This wall closes the front of a welded tailstock box and carries its spindle. All heights are from the spindle's axis, which lies midway across the 320 mm wide box: the base's top is 270.25 mm down, the top plate's underside 317.3 mm up.

A bearing housing slides in from the front. Its body is 139.94 mm across and its flange 188 mm, held by six M10 screws on a 165 mm circle, the first one level with the axis. A tank pushes the flange against the wall with 3.0 kN.

The spindle must run parallel to the slideway seats under the base, although the box is welded. A fixture holds the box for finishing by four M8 studs at ±100 mm across and ±80 mm up. We build 20 a year.

Welding pulls a box out of true, so the bore and flange face can't be final before it. The wall is laser-cut from 12.7 mm S235, 320 × 587.6 mm, and welded in. Then the 140 mm bore and a 190 mm face, 1 mm deep, are cut in one setting from the base's seats. That makes the spindle parallel to the slideway.

The six M10 holes are threaded in the wall itself, where 11.7 mm is left after facing. The thrust presses the flange on, and the screws hold it when there is no tank. Four 9 mm holes take the fixture's studs.

A strip 320 mm high between the side walls carries 3,016 N × 314 mm / 4 = 237 N m. With 180 mm left beside the bore and 11.7 mm of thickness, that is 58 MPa.

The model, in FreeCAD:

```python
"""Tail front wall, drawn lying on its inner face.

The origin is on the spindle's axis; x runs across the box, y is up, and z points out of the front, where the bearing housing goes in."""

import math
import FreeCAD as App
import Part
from FreeCAD import Vector

T13 = 12.7
T19 = 19.05
SPOT = 1
TIE_D = 9  # holes for the studs that tie a weldment to its fixture
WAY_Z = 400
DECK_Z = WAY_Z + T13
BAR_H = 25
SHOE_TOP = 6
AXIS_Z = 733
STOCK_TOP = 1063
STOCK_W = 320
TAIL_BASE_Z = DECK_Z + BAR_H + SHOE_TOP
TAIL_FLOOR = TAIL_BASE_Z + T19
WALL_TOP = STOCK_TOP - T13
WALL_TIES = [(y, z) for y in (-100, 100) for z in (-80, 80)]
CARTRIDGE_D = 140
CARTRIDGE_FLANGE = 188
CARTRIDGE_PCD = 165
UP = Vector(0, 0, 1)
DOWN = Vector(0, 0, -1)


def circle_of(diameter, count, start=0):
    return [(diameter / 2 * math.cos(a), diameter / 2 * math.sin(a)) for a in (math.radians(start + 360 * k / count) for k in range(count))]


def bore(shape, diameter, depth, *places, axis=UP):
    """A flat-bottomed or through hole from each place, along its axis."""
    return shape.cut([Part.makeCylinder(diameter / 2, depth, place, axis) for place in places])


def cartridge_seat(shape, thickness):
    """Bore and flange face, cut from the base's seats in the welded stock."""
    shape = bore(shape, CARTRIDGE_D, thickness, Vector(0, 0, 0))
    shape = bore(shape, CARTRIDGE_FLANGE + 2, SPOT, Vector(0, 0, thickness), axis=DOWN)
    shape = bore(shape, 10, thickness, *[Vector(x, y, 0) for x, y in circle_of(CARTRIDGE_PCD, 6)])
    return bore(shape, TIE_D, thickness, *[Vector(x, y, 0) for x, y in WALL_TIES])


wall = Part.makeBox(STOCK_W, WALL_TOP - TAIL_FLOOR, T13, Vector(-STOCK_W / 2, TAIL_FLOOR - AXIS_Z, 0))
wall = cartridge_seat(wall, T13)

result = wall
Part.show(result)
```
